A dispensing valve's opening is set by turning a cap, and this ring shows the setting.

- One turn of the cap is 0.6 mm of lift. Steps of 0.05 mm must be readable from the front.
- The ring sits on the cap's neck, 15.9 mm across. It is kept in a space 5.1 mm high between a shoulder 20 mm across below and a knob 24 mm across above.
- At assembly it is turned on the neck until zero faces front, then locked there. It must be possible to free it and set it again.
- It must not stand out beyond the knob.
- The cylinder's top edge, against which it is read, is just below its lower face.
- Splashes of solvent must not wipe off the marks.
- Yearly number: 2,000.

Twelve marks at 30 degrees give 0.05 mm of lift each. They are milled grooves, 0.15 mm deep and about 0.9 mm wide, because solvent would attack print. They start at the lower edge, next to the cylinder, and alternate between 1.7 and 3.2 mm long so that the eye can count them. On a 23 mm ring they are 6 mm apart.

The ring is turned from stainless 303, 5 mm high, so it has 0.1 mm of play in its space. The 16 mm bore turns freely on the neck. One radial M3 hole takes a set screw, which locks the ring at any angle and can be loosened again. The wall of 3.5 mm gives it enough thread. The hole lies midway between two marks, 15 degrees from a short one that serves as zero.

The part in OpenSCAD (millimetres):

```openscad
// Scale ring.

$fn = 96;

EDGE = 0.3; // broken edges
M3 = 3;
SLEEVE_NECK_D = 16;
RING_D = 23;
RING_H = 5;
TICKS = 12;
TICK_LENGTHS = [1.7, 3.2];
TICK_GROOVE = [1.5, 0.15];
SET_ANGLE = -15;
SET_MOUTH = 3.4;

eps = 0.01;
r = RING_D / 2;
bore = SLEEVE_NECK_D / 2;

// Places children on the side of a round piece, z facing outward.
module side(angle, radius, z) {
    translate([radius * cos(angle), radius * sin(angle), z])
        rotate([0, 90, angle])
            children();
}

// Round grooves along a cylinder.
module flutes(outer, height, count, d, depth, start = 0) {
    for (i = [0 : count - 1])
        rotate(start + i * 360 / count)
            translate([outer / 2 - depth + d / 2, 0, -eps])
                cylinder(d = d, h = height + eps);
}

// Hole down from z = 0 with a 90 degree countersink.
module csk_hole(d, mouth, depth) {
    translate([0, 0, -depth])
        cylinder(d = d, h = depth + eps);
    translate([0, 0, -mouth / 2])
        cylinder(r1 = 0, r2 = mouth / 2 + eps, h = mouth / 2 + eps);
}

module ring() {
    rotate_extrude($fn = 192)
        polygon([
            [bore + EDGE, 0],
            [r - EDGE, 0],
            [r, EDGE],
            [r, RING_H - EDGE],
            [r - EDGE, RING_H],
            [bore, RING_H],
            [bore, EDGE]
        ]);
}

difference() {
    ring();
    for (i = [0 : len(TICK_LENGTHS) - 1])
        flutes(RING_D, TICK_LENGTHS[i], TICKS / 2, TICK_GROOVE[0], TICK_GROOVE[1], i * 360 / TICKS);
    side(SET_ANGLE, r, RING_H / 2)
        csk_hole(M3, SET_MOUTH, r);
}
```
